Under the tank of a spraying drone, a screw cap closes the outlet and carries the hose elbow; crews take it off with gloves to clean the strainer behind it. The datum is the neck's end face. From there a 64 mm male thread of 5 mm pitch runs back 20 mm, and a gasket, 2 mm thick and 1.6 mm when tight, lies on the face. A bracket with an 81 mm hole stands 20 mm behind it, and a pump 44 mm from the axis. The elbow has an M16 x 1.5 stud, 16 mm long, which needs its own gasket of the same thickness and a 5 mm nut inside. The cap holds back crop chemicals at 0.02 bar. 300 are needed a year.

Crop chemicals call for HDPE. For 300 caps a year a mould with an unscrewing core would cost too much, so the cap is turned and threaded from rod and then fluted.

It is 76 mm across and stays 6 mm clear of the pump. The skirt is 21 mm deep. With the gasket tight it ends 19.4 mm behind the neck's face, just short of the bracket. Its thread is 15 mm long, and the coarse pitch frees it in less than four turns. A 6 mm relief above the thread gives the tool room to run out.

The end wall is 8 mm thick. Of the elbow's 16 mm stud, gasket, wall and nut take 14.6 mm, which leaves the nut fully engaged. The stud's hole is 16.25 mm.

Eight flutes, 2 mm deep, give gloved fingers a hold and still leave 4 mm of wall outside the thread.

CAD program (build123d, mm):

```python
"""Outlet cap, drawn upside down: its end wall is up, and z = 0 lies a tight gasket's 1.6 mm off the neck's end face."""

from build123d import *

OUTLET_D = 64
OUTLET_CAP_D = 76
NECK_RELIEF = 6
GRIPS = 8
GRIP_D = 16
GRIP_DEPTH = 2
ELBOW_HOLE = 16.25
OUTLET_TOP = 8


def cap_outline(outer, d, deep, top, port):
    """From the face that presses on the gasket."""
    return [(port / 2, 0), (d / 2 + 0.3, 0), (d / 2 + 0.3, -NECK_RELIEF), (d / 2, -NECK_RELIEF), (d / 2, -deep), (outer / 2 - 0.5, -deep), (outer / 2, 0.5 - deep),
            (outer / 2, top - 2.5), (outer / 2 - 2.5, top), (port / 2, top)]


OUTLET_DEEP = 21
OUTLET_CAP = cap_outline(OUTLET_CAP_D, OUTLET_D, OUTLET_DEEP, OUTLET_TOP, ELBOW_HOLE)


def turned(outline):
    with BuildPart() as p:
        with BuildSketch(Plane.XZ):
            Polygon(*outline, align=None)
        revolve(axis=Axis.Z)
    return p.part


outline = OUTLET_CAP
d = OUTLET_CAP_D

with BuildPart() as p:
    add(turned(outline))
    with PolarLocations((d + GRIP_D) / 2 - GRIP_DEPTH, GRIPS):
        Cylinder(GRIP_D / 2, d, mode=Mode.SUBTRACT)

result = p.part
```
